- Holds a light emitter above and a receiver below a turning wafer's rim, in line with each other. 40 a year.
- Datum: the post's back at the base; x away from the wafer's axis, z up.
- Rim at x 36, z 159 to 171. Chuck blocks sweep out to x 43, up to z 166.
- Emitter and receiver: 20 × 15 × 8 mm each, held by two M2.5 screws 12 mm apart, 11 mm from the window's face. Their amplifier, 30 × 76 × 9.8 mm, has keys that must be reached from the front. It takes two M2.5 screws through the flank, 48 mm apart, at the middle of its 30 mm.
- Base: M4 screws from below at x 4.5 and 20, 3 mm dowels at x 12 and 28.
- Housing behind: its covers leave 13.6 mm for the post. Its top plate, underside at z 132, ends at x −2 and has an M3 screw at x −7. Wires come through at z 17 in an 8 mm bush.
- A thin side cover hides the wires. A sensor hood hangs on the flank by M2.5 screws at z 191, x 20 and 69. The wires of the presence sensor in it run down through the post, past the amplifier.

Emitter and receiver stay in line best if one piece holds both, so the post is a C milled from a single 6061 plate, 13 mm thick to pass between the covers.

The throat is open from z 138 to 178 and ends at x 50, 7 mm beyond the blocks. The stem below is 38 mm deep. It leans forward to x 73.5, rises round the rim and comes back over it, to 198 mm high.

All pockets open to one flank. The light heads sit on a floor 4 mm up, which keeps their 8 mm within the post's thickness. The amplifier's bay is 10 mm deep and open to the front for its keys; a 2.1 mm web remains behind it. A channel joins the seats for the wires, and a rebate takes the cover flush.

A tongue reaches 12 mm back under the top plate and takes its screw, so the post is held at foot and neck. Slip-fit dowel sockets set its place on the base.

The part in CadQuery (millimetres):

```python
"""Sensor post. x forward from its back, y up; it is pocketed from the left, which is the top here."""

import cadquery as cq

WAFER_D = 200  # SEMI M1 wafer, 0.725 thick
WAFER_R = WAFER_D / 2
SHEET = 0.91
SLIP = 0.03  # by which the sockets for a pair of dowels are reamed over
PITCH = {2: 0.4, 2.5: 0.45, 3: 0.5, 4: 0.7, 5: 0.8, 6: 1}
CLEAR = {2: 2.4, 2.5: 2.9, 3: 3.4, 4: 4.5, 5: 5.5, 6: 6.6, 8: 9}
SINK = 2.24  # an ISO 10642 head, in diameters
DOWEL_D = 3
DOWEL_OUT = 3
DOWEL_SOCKET = DOWEL_OUT + 0.5
SOCKET_D = DOWEL_D + SLIP
SMALL_LINER_OUTSIDE = 8
CASE_H = 132
TOP_T = 6
TONGUE_SCREW_Y = -57
POST_Y, POST_T = -64, 13
POST_D, POST_H, POST_BROW, POST_CHIN = 38, 198, 73.5, 119
POST_THROAT, POST_HEAD, POST_HEAD_Z = 50, 16, 178
POST_TONGUE, POST_BOLTS, POST_DOWELS, POST_FLOOR = 12, (4.5, 20), (12, 28), 4
POST_COVER_SCREWS = [(33.5, 4.5), (69, 123), (13, 126)]
BAY_Z = (9, 104)
POST_DUCT_Z, POST_REBATE = 17, 2.5
POST_DUCT = (0, POST_DUCT_Z, POST_T / 2)
AMPLIFIER_X, AMPLIFIER_Z, BAY_DEPTH = 30, 62.5, 10
AMPLIFIER_SCREWS = [(15, -24), (15, 24)]
POST_ANVIL, POST_FACE, BAY_X = CASE_H + TOP_T, POST_T - SHEET, POST_D - AMPLIFIER_X
BEAM_AT = WAFER_R + POST_Y
BEAM_HEAD_X = 20
BEAM_SCREWS = [(-6, 11), (6, 11)]
SENSOR_HOOD_SCREWS = [(20, 191), (69, 191)]


def prism(floor, *corners):
    """A closed figure of (x, y) or (x, y, corner radius), raised by the post's thickness from its floor."""
    body = cq.Workplane("XY", origin=(0, 0, floor)).polyline([c[:2] for c in corners]).close().extrude(POST_T)
    for x, y, *radius in corners:
        if radius:
            corner = cq.selectors.NearestToPointSelector((x, y, floor + POST_T / 2))
            body = body.edges("|Z").edges(corner).fillet(radius[0])
    return body


def tapped(body, plane, points, size, depth):
    """Threads, with their core holes two pitches deeper; all are blind but the M4 at x 20, which opens into the amplifier's bay."""
    return body.copyWorkplane(plane).pushPoints(points).cboreHole(size - PITCH[size], size, depth, depth + 2 * PITCH[size])


def post_flank():
    """The corners that the post and its cover share, from the throat round to the chin."""
    return (POST_THROAT, POST_ANVIL, 2), (0, POST_ANVIL), (0, 0), (POST_D, 0), (POST_D, BAY_Z[1], 2), (POST_BROW, POST_CHIN)


def post_pockets():
    """Each from its floor up; the presence sensor's wires pass behind the amplifier in the rebate."""
    (low, high), sill, out = BAY_Z, POST_DUCT_Z + 4.5, POST_D + 8
    near, far = BEAM_AT - BEAM_HEAD_X / 2 - 2, BEAM_AT + BEAM_HEAD_X / 2 + 1
    riser_in, riser_out = POST_THROAT + 5, POST_BROW - 9.5
    return {
        "cover's seat": prism(POST_FACE, (-2 * POST_TONGUE, -10), (POST_BROW + 10, -10), (POST_BROW + 10, POST_HEAD_Z), (-2 * POST_TONGUE, POST_HEAD_Z)),
        "amplifier's bay": prism(POST_FACE - BAY_DEPTH, (BAY_X, low, 2), (out, low), (out, high), (BAY_X, high, 2)),
        "rebate": prism(POST_FACE - POST_REBATE, (BAY_X - POST_REBATE, sill, 2), (near, sill), (near, high), (BAY_X - POST_REBATE, high, 2)),
        "heads' seats and wire way": prism(
            POST_FLOOR,
            (near, high - 4), (near + 10, high - 4), (near + 10, high + 5, 2), (riser_out, POST_CHIN + 3, 2), (riser_out, POST_H - 4, 2), (near, POST_H - 4, 2),
            (near, POST_HEAD_Z - 4), (far, POST_HEAD_Z - 4), (far, POST_HEAD_Z + 6), (riser_in, POST_HEAD_Z + 6, 3), (riser_in, POST_ANVIL - 6, 3),
            (far, POST_ANVIL - 6), (far, POST_ANVIL + 4), (near, POST_ANVIL + 4)),
    }


def post_blank():
    throat, heel, *foot = post_flank()
    return prism(0, throat, heel, (0, CASE_H, 2), (-POST_TONGUE, CASE_H), (-POST_TONGUE, CASE_H - POST_TONGUE), (0, CASE_H - POST_TONGUE, 2), *foot,
                 (POST_BROW, POST_H, 2), (POST_HEAD, POST_H), (POST_HEAD, POST_HEAD_Z), (POST_THROAT, POST_HEAD_Z, 2))


def amplifier_screws():
    """In the post's right flank, outside the housing."""
    return [(BAY_X + x, AMPLIFIER_Z + y) for x, y in AMPLIFIER_SCREWS]


post = post_blank()
for pocket in post_pockets().values():
    post = post.cut(pocket)

# the wires pass into the housing
post = post.copyWorkplane(cq.Workplane("ZY", origin=POST_DUCT)).pushPoints([(0, 0)]).hole(SMALL_LINER_OUTSIDE, BAY_X)

foot = cq.Workplane("XZ")
post = tapped(post, foot, [(x, POST_T / 2) for x in POST_BOLTS], 4, 9.6)
post = post.copyWorkplane(foot).pushPoints([(x, POST_T / 2) for x in POST_DOWELS]).hole(SOCKET_D, DOWEL_SOCKET)

tongue = cq.Workplane("ZX", origin=(0, CASE_H, 0))
post = tapped(post, tongue, [(POST_T / 2, POST_Y - TONGUE_SCREW_Y)], 3, 7.5)
post = tapped(post, cq.Workplane("XY", origin=(0, 0, POST_FACE)), POST_COVER_SCREWS, 3, 6.5)

post = (
    post.copyWorkplane(cq.Workplane("XY", origin=(0, 0, POST_T)))
    .pushPoints([(BEAM_AT + x, z) for x, y in BEAM_SCREWS for z in (POST_HEAD_Z + y, POST_ANVIL - y)])
    .hole(2.5)
)

# the right flank looks down, with its local x along y
post = (
    post.copyWorkplane(cq.Workplane("YX"))
    .pushPoints([(y, x) for x, y in SENSOR_HOOD_SCREWS + amplifier_screws()])
    .cskHole(CLEAR[2.5], SINK * 2.5, 90)
)

result = post
```
